Find a way to fix a tiny vibration motor, and elsewhere a coin cell, onto flat plastic by hand in one press. The plastic is polypropylene under the cell and one motor, and ABS under the other motor. The same piece should serve all three places in the product, so 60,000 a year.

The motor is a steel can 4 mm across and 14 long, lying on its side. A sheet-steel bracket straddles it: its two walls come down level with the can's underside, and its three feet end 0.2 mm higher. From 0.9 mm in front of its nose an off-centre weight spins at 2 mm radius, level with the can's underside, and must touch nothing. It shakes the joint with 0.48 N in every direction across the can's length, acting 3.5 mm in front of the nose.

The cell is a flat disc 20 mm across. Two pegs 1 mm across and 0.9 mm high, which grip the motor's 0.55 mm leads, stand beneath it, 5.7 and 6.8 mm from its middle, and it must not rest on them. A spent cell has to come off by hand. A child could take it off too and swallow it, so the product is not for small children. Use is indoors and dry.

A round can touches a flat face only along a line, which is poor for glue. Double-sided adhesive foam gives way instead. Its adhesive must be one made for polypropylene, such as a rubber-based one, since common acrylics hold poorly there. Pressed in by 0.3 mm, the 4 mm can beds on a strip 2.1 mm wide. Over about 12.6 mm of length that makes 26 mm², or 18 kPa on average for 0.48 N. The force acts some 10 mm from the dot's middle, which adds 6 x 4.8 / (2.1 x 12.6²) = 0.09 MPa at the nose end. Pushing sideways, it acts 2 mm above the joint and tips the can, which adds 6 x 0.96 / (12.6 x 2.1²) = 0.10 MPa along the strip's edge. The bracket's walls and feet bed in the foam too, and are not counted here. A long run must show that this holds.

The dot is 13 mm across, 1 mm shorter than the can, so it can end at or behind the nose and leave the spinning weight free. At 1 mm thick it holds the cell only 0.1 mm clear of pegs 0.9 mm high. Foam sheet commonly varies by 10% in thickness, which can take all of that, so the designer of the white cap, which carries the pegs, is asked to lower them to 0.7 mm; they still stand higher than the leads. The cell then lies 0.3 mm clear of them, and 0.2 mm on foam that is 10% thin. Under the cell's middle the dot would lie on the pegs. It is stuck 3.6 mm off the middle, which leaves 0.5 mm beside the nearer peg. On the side away from the dot, 7.1 mm of the cell's edge stays free to peel by.

A plain disc needs no orienting at the bench. It is cut on a steel-rule die, a cheap tool that suits soft sheet.

CAD program (build123d, mm):

```python
"""Foam dot."""

from build123d import *

DOT_D, DOT_T = 13, 1
d = DOT_D
t = DOT_T
bore = 0

with BuildPart() as plate:
    with BuildSketch():
        Circle(d / 2)
        if bore:
            Circle(bore / 2, mode=Mode.SUBTRACT)
    extrude(amount=t)

result = plate.part
```
